A filter drier hangs in the pipework of our air conditioner, near a compressor that shakes at 47.5 Hz. Hold it from the partition so that it doesn't resonate.

Datum: x from the case's middle, y outwards from the inner face, z up from the flange's edge.

The partition leans 11°, its lower end towards the cabinet; its outdoor face is at y 89.5 at z 386. Closed M4 nuts sit in it at x -109, z 374 and 390, open to the outdoor side. The drier is upright, 19 mm in diameter, with its axis at x -150, y 160.2. Its cushioned clip needs a flat seat at y 148.7, and an M4 screw driven from outdoors at x -132.5, z 386.

A 6.35 mm charging tube runs along x at y 135, z 376. Support it too, in a grommet for a 10 mm hole.

Other pipes limit the height to z 359 to 434. Drier and pipes load the part with about 0.1 kg, and jolts reach 5 g. The bay is damp. We need 3,000 a year.

Stiffness governs here, not strength: a 5 g jolt is only 0.1 x 5 x 9.81 = 4.9 N, about 71 mm out from the partition.

The stay is punched and folded from 1.5 mm galvanised steel, as a web with a flange at each end. The web is 34 mm high and stands on edge, so it hardly gives up and down. Sideways it bends across its thickness, and that sets the gauge. Its section has 34 x 1.5³ / 12 = 9.6 mm⁴, so at 71 mm the web alone has 3 x 210,000 x 9.6 / 71³ = 17 N/mm, and with 0.1 kg about 65 Hz, still to be tested. The drier hangs 28 mm to the side of the web and the foot gives too, which brings this nearer to the compressor's 47.5 Hz; the pipes, which I haven't counted, stiffen it. If the test with the pipes brazed on finds less than 60 Hz, the web needs a 10 mm rim folded along its upper edge, on the foot's side. In 1.0 mm sheet the web would have (1.0 / 1.5)³ = 0.3 of its sideways stiffness.

The foot follows the 11° slope and has two 4.5 mm holes for the partition's nuts. The outer flange turns the other way, towards the drier, and gives the clip its flat seat. A 5.4 mm hole there takes a clinch nut, as the screw comes from outdoors.

The charging tube passes through the web, so a 10 mm hole supports it without another bracket.

CAD program (OpenSCAD, mm):

```openscad
// Drier stay. From the partition to the drier's clip; the charging tube passes its web in a grommet.

$fn = 96;
eps = 0.01;

DEPTH = 200;
SHEET = 1.0;
HEAVY = 1.5;  // every bend has an inside radius of one thickness
M4_HOLE = 4.5;
M4_NUT_HOLE = 5.4;
REAR = DEPTH - SHEET;  // outer face of the lip that carries the cover
COIL_SEAL = 4;
FOAM_SQUEEZE = 0.3;
WALL_Y = 99;
KNEE_Z = 440;
SLOPE_ANGLE = 11;
TUBE_PITCH = 25.4;
ROW_PITCH = TUBE_PITCH * sin(60);
COIL_DEPTH = 44;
COIL_LIP = 3;
CONDENSER_Y = REAR - COIL_SEAL * (1 - FOAM_SQUEEZE) - COIL_LIP - COIL_DEPTH;
TEE_Y = 135;
TEE_Z = 376;
CHARGING_HOLE = 10;
DRIER = 19;
DRIER_X = -150;
STAY_X = -122;
STAY_Z = [365, 399];
STAY_FLANGE = 22;
STAY_SCREW = 13;
STAY_SCREW_Z = [374, 390];
DRIER_CLIP_Z = 386;
CLIP_WALL = 2;
CLIP_EAR = 6;

DRIER_Y = CONDENSER_Y + (COIL_DEPTH - ROW_PITCH) / 2;
STAY_FACE = DRIER_Y - DRIER / 2 - CLIP_WALL;

function down_slope(z) = (KNEE_Z - z) / cos(SLOPE_ANGLE);

// [y, z] of a point at a distance below the knee and off the slope's cold face
function slope_yz(down, off = 0) = [
    WALL_Y - down * sin(SLOPE_ANGLE) - off * cos(SLOPE_ANGLE),
    KNEE_Z - down * cos(SLOPE_ANGLE) + off * sin(SLOPE_ANGLE)
];

// The slope's cold face; its y runs up to the knee
module slope() {
    translate([0, WALL_Y, KNEE_Z])
        rotate([90 - SLOPE_ANGLE, 0, 0])
            children();
}

// The section of a folded sheet: outer corner at the origin, leg along y, flange along x
module folded(leg, flange, t = SHEET) {
    steps = $fn / 4;
    outside = [for (i = [0:steps]) let (a = 180 + 90 * i / steps)
        [2 * t + 2 * t * cos(a), 2 * t + 2 * t * sin(a)]];
    inside = [for (i = [0:steps]) let (a = 270 - 90 * i / steps)
        [2 * t + t * cos(a), 2 * t + t * sin(a)]];
    polygon(concat([[0, leg]], outside, [[flange, 0], [flange, t]], inside, [[t, leg]]));
}

bottom = down_slope(STAY_Z[0]);
top = down_slope(STAY_Z[1]);
bend = 2 * HEAVY;
leg = 8;
low = slope_yz(bottom, -leg);
high = slope_yz(top, -leg);

module web() {
    translate([STAY_X, 0, 0])
        rotate([90, 0, 90])
            linear_extrude(HEAVY)
                polygon([
                    slope_yz(bottom, -SHEET - bend),
                    low,
                    [STAY_FACE - bend, low[1]],
                    [STAY_FACE - bend, high[1]],
                    high,
                    slope_yz(top, -SHEET - bend)
                ]);
}

module slope_flange() {
    slope()
        translate([STAY_X, -bottom, -SHEET])
            rotate([-90, 0, 0])
                linear_extrude(bottom - top)
                    folded(leg - SHEET, STAY_FLANGE, HEAVY);
}

module drier_flange() {
    translate([STAY_X + HEAVY, STAY_FACE, low[1]])
        linear_extrude(high[1] - low[1])
            rotate(180)
                folded(leg, STAY_FLANGE + HEAVY, HEAVY);
}

module hole(d) {
    translate([0, 0, -eps])
        cylinder(d = d, h = HEAVY + 2 * eps);
}

difference() {
    union() {
        web();
        slope_flange();
        drier_flange();
    }

    // screws to the slope
    for (z = STAY_SCREW_Z)
        slope()
            translate([STAY_X + STAY_SCREW, -down_slope(z), -SHEET - HEAVY])
                hole(M4_HOLE);

    // clinch nut for the drier clip
    translate([DRIER_X + DRIER / 2 + CLIP_WALL + CLIP_EAR, STAY_FACE, DRIER_CLIP_Z])
        rotate([90, 0, 0])
            hole(M4_NUT_HOLE);

    // charging grommet
    translate([STAY_X, TEE_Y, TEE_Z])
        rotate([0, 90, 0])
            hole(CHARGING_HOLE);
}
```
